A service opening in the underside of a walking robot gives access to fuses and plugs. It needs a lid.

- The opening is 62 x 38 mm, in a flat 2 mm plate.
- Two M3 nuts are set in the plate on the opening's long centre line, 74 mm apart.
- Four button-head screws stand on the same face, 71 x 34 mm apart about the opening's middle. Their heads are 5.7 mm across and 1.65 mm high, and they stay in place when the lid comes off.
- It carries no load beyond knocks from the floor.
- 10 a year.

The four screw heads are the only difficulty, since they stand where the lid has to lie flat. I let them through: four 6.5 mm holes leave 0.4 mm round each head.

The lid is a flat rectangle of 85 x 45 mm, cut by laser from 1.5 mm aluminium 5052-H32 and tumbled to take off the edges. It overlaps the opening by 11.5 mm at the ends, where the two M3 screws go through 3.4 mm holes, and by 3.5 mm along the sides. Beyond the head holes 2.25 mm of metal remains to the long edges. At 1.5 mm thick the lid is almost level with the heads, which stand 0.15 mm proud of it. The corners are rounded to 3 mm.

The part in OpenSCAD (millimetres):

```openscad
// Hatch cover. Its four large holes go over the button heads that stay on the plate.

$fn = 96;

clear_m3 = 3.4;  // ISO 273, medium
board_holes = [for (x = [35.5, -35.5], y = [17, -17]) [x, y]];
cover = [85, 45, 1.5];
cover_r = 3;
cover_screws = [[37, 0], [-37, 0]];
cover_hole_d = 6.5;
eps = 0.01;

module rounded_rectangle(size, r) {
    offset(r = r)
        square([size[0] - 2 * r, size[1] - 2 * r], center = true);
}

module holes(places, d) {
    for (p = places)
        translate([p[0], p[1], -eps])
            cylinder(d = d, h = cover[2] + 2 * eps);
}

difference() {
    linear_extrude(height = cover[2])
        rounded_rectangle(cover, cover_r);
    holes(board_holes, cover_hole_d);
    holes(cover_screws, clear_m3);
}
```
